The work table of a mini drill press carries the column and takes 10 N down from the drill. Positions are from the spindle axis, x towards the column. Below, two long skirts at y ±48 have tabs 10.2 x 3 mm at x -16 and 100; two end skirts have tabs 12.2 x 3 mm, set crosswise, at x -28.5 and 112.5. Above, the column sides at y ±19.5 have tabs 8.2 x 3 mm at x 45 and 61, with a 2 mm screw from below at x 53; the column web has a crosswise tab 10.2 x 3 mm at x 45, y 0. Two 2 mm guide rods pass through at x 39, y ±7.5. The 2 mm bit ends 1.2 mm below the top face. The column can pull up with 45 N. Tabs are 3 mm long. It serves dry classrooms; 5,000 a year.

Everything here is a hole in a flat plate, so I laser-cut it from 3 mm plywood, which also matches the length of the 3 mm tabs and leaves them flush. The outline is 150 x 105 mm with 3 mm corners, which leaves a 3 mm lip outside the skirts.

Slots are 8, 10 and 12 mm long, each 0.2 mm shorter than its tab, so the pieces hold by pressing. The rods get 2.1 mm holes, close enough to place them, and the screws 2.2 mm, so that they pull the column down instead of threading in the table.

Under the bit I cut a 7 mm hole: a 2 mm drill has 2.5 mm to spare all round, so a bit that wanders still misses the wood. With 10 N at mid-span between skirts 93 mm apart, the moment is 233 N mm. A 50 mm strip less that hole sees under 4 MPa.

The part in CadQuery (millimetres):

```python
"""Table. x = 0 is its front end, which puts the spindle axis at x = 33; z = 0 is its underside."""

import cadquery as cq

PLY = 3  # sanded laser ply; each batch is measured, and the slots are cut to its thickness
TAB_S, TAB_M, TAB_L = 8, 10, 12
TABLE_L = 150
TABLE_W = 105
TABLE_R = 3
SKIRT_Y = 48  # middle of the long skirts
END_X = 4.5  # middle of the end skirts, from the table's ends
SKIRT_TAB_X = 17
SPINDLE_X, TABLE_HOLE = 33, 7
COLUMN_X = 71
COLUMN_D = 25
COLUMN_W = 42
SIDE_Y = (COLUMN_W - PLY) / 2
TOE_L = 5
FOOT_MID, FOOT_TAB_PITCH = (COLUMN_D + TOE_L) / 2, 16
FOOT_SCREW_HOLE = 2.2
WEB_X = 7  # middle of the web, behind the column's front
ROD_X = 72
ROD_Y = 7.5
ROD_HOLE = 2.1

table = (
    cq.Workplane("XY")
    .box(TABLE_L, TABLE_W, PLY, centered=(False, True, False))
    .edges("|Z")
    .fillet(TABLE_R)
    .faces(">Z")
    .workplane(origin=(TABLE_L / 2, 0, 0))
    .rarray(TABLE_L - 2 * SKIRT_TAB_X, 2 * SKIRT_Y, 2, 2)
    .rect(TAB_M, PLY)
    .cutThruAll()
    .faces(">Z")
    .workplane(origin=(0, 0, 0))
    .pushPoints([(END_X, 0), (TABLE_L - END_X, 0)])
    .rect(PLY, TAB_L)
    .cutThruAll()
    .faces(">Z")
    .workplane(origin=(COLUMN_X + FOOT_MID, 0, 0))
    .rarray(FOOT_TAB_PITCH, 2 * SIDE_Y, 2, 2)
    .rect(TAB_S, PLY)
    .cutThruAll()
    .faces(">Z")
    .workplane(origin=(COLUMN_X + FOOT_MID, 0, 0))
    .pushPoints([(0, -SIDE_Y), (0, SIDE_Y)])
    .hole(FOOT_SCREW_HOLE)
    .faces(">Z")
    .workplane(origin=(COLUMN_X + WEB_X, 0, 0))
    .rect(PLY, TAB_M)
    .cutThruAll()
    .faces(">Z")
    .workplane(origin=(0, 0, 0))
    .pushPoints([(ROD_X, -ROD_Y), (ROD_X, ROD_Y)])
    .hole(ROD_HOLE)
    .faces(">Z")
    .workplane(origin=(SPINDLE_X, 0, 0))
    .hole(TABLE_HOLE)
)

result = table
```
